- Steering lever for the right front wheel of a small rover. One rod drives it and another passes the motion on to the wheel.
- Datum: pivot axis, at the lever's underside; z is up.
- Pivot: a 5 mm shoulder screw. The pedestal below ends at z = -0.3 and the screw's head starts at z = 18.3.
- Rod joints: ball centres at z = 12, one 30 mm ahead of the pivot and one 30 mm behind. Each ball's collar reaches 4 mm below its centre and is held by an M3 x 14 screw from above.
- Motion: about 25 degrees each way.
- Load: up to 126 N at each ball, across the lever, both the same way.
- Dust and grass; the joints may need to come apart for repair.
- One a year.

Both rods pull the same way, so the lever is a straight beam with its pivot in the middle. I sinter it in PA12: one piece a year, with bosses at different heights, and a pivot that can run dry on steel.

The beam is 6 mm thick and tapers from about 15 mm wide at the hub to 9 mm at its ends. At the hub's edge the bending is 126 x 24 = 3,020 N mm on a section modulus of 219 mm³, which is 14 MPa.

The hub is 12 mm across and 18 mm tall. It fills the space under the screw's head except for 0.3 mm at each end, because a long bearing keeps the lever from rocking under loads above its plate. Its bore is reamed to 5.03 mm.

Bosses 8 mm high bring the balls to their height. Each holds an M3 brass insert, so the screws can be taken out again and again.

The model, in FreeCAD:

```python
"""Idler arm."""

import math
import FreeCAD as App
import Part
from FreeCAD import Vector

PIVOT_BORE = 5.03
INSERT_L = 6
CRANK_ARM = 30
CRANK_T = 6
CRANK_BOSS = 8
CRANK_HUB = 18
Z = Vector(0, 0, 1)


def outline(corners):
    """A face within corners (x, y), or (x, y, radius) where they are rounded."""
    points, runs = [Vector(c[0], c[1], 0) for c in corners], []
    for k, (point, corner) in enumerate(zip(points, corners)):
        if len(corner) < 3:
            runs.append([point])
            continue
        back = (points[k - 1] - point).normalize()
        on = (points[(k + 1) % len(points)] - point).normalize()
        half = back.getAngle(on) / 2
        leg, crown = corner[2] / math.tan(half), corner[2] / math.sin(half) - corner[2]
        runs.append([point + back * leg, point + (back + on).normalize() * crown, point + on * leg])
    edges = []
    for run, following in zip(runs, runs[1:] + runs[:1]):
        if len(run) == 3:
            edges.append(Part.Arc(*run).toShape())
        if (following[0] - run[-1]).Length > 1e-5:
            edges.append(Part.LineSegment(run[-1], following[0]).toShape())
    return Part.Face(Part.Wire(edges))


def both_sides(half):
    """The corners of a shape that is symmetric about its first axis."""
    return [*half, *[(c[0], -c[1], *c[2:]) for c in reversed(half)]]


def insert_seats(seats, depth):
    """For heat-set inserts (thread, mouth, way in), with room for the screw's tip behind."""
    holes = []
    for d, at, way in seats:
        holes.append(Part.makeCylinder((d + 1) / 2, INSERT_L, at, way))
        holes.append(Part.makeCylinder((d + 0.2) / 2, depth, at, way))
    return holes


IDLER_SEATS = [(3, Vector(end * CRANK_ARM, 0, CRANK_BOSS), -Z) for end in (-1, 1)]


def steering_lever(seats):
    """The front arm takes the rod to the wheel, and the rear one the rod that drives the lever."""
    corners = both_sides([(-CRANK_ARM - 4.5, 4.5, 3.5), (0, 8, 20), (CRANK_ARM + 4.5, 4.5, 3.5)])
    lever = outline(corners).extrude(Z * CRANK_T)
    bosses = [Part.makeCylinder(12 / 2, CRANK_HUB)]
    for _, at, _ in seats:
        bosses.append(Part.makeCylinder(8 / 2, at.z, Vector(at.x, at.y, 0)))
    lever = lever.multiFuse(bosses).removeSplitter()
    for hole in insert_seats(seats, CRANK_BOSS):
        lever = lever.cut(hole)
    lever = lever.cut(Part.makeCylinder(PIVOT_BORE / 2, 100, Vector(0, 0, -50)))
    return lever.removeSplitter()


result = steering_lever(IDLER_SEATS)
Part.show(result)
```
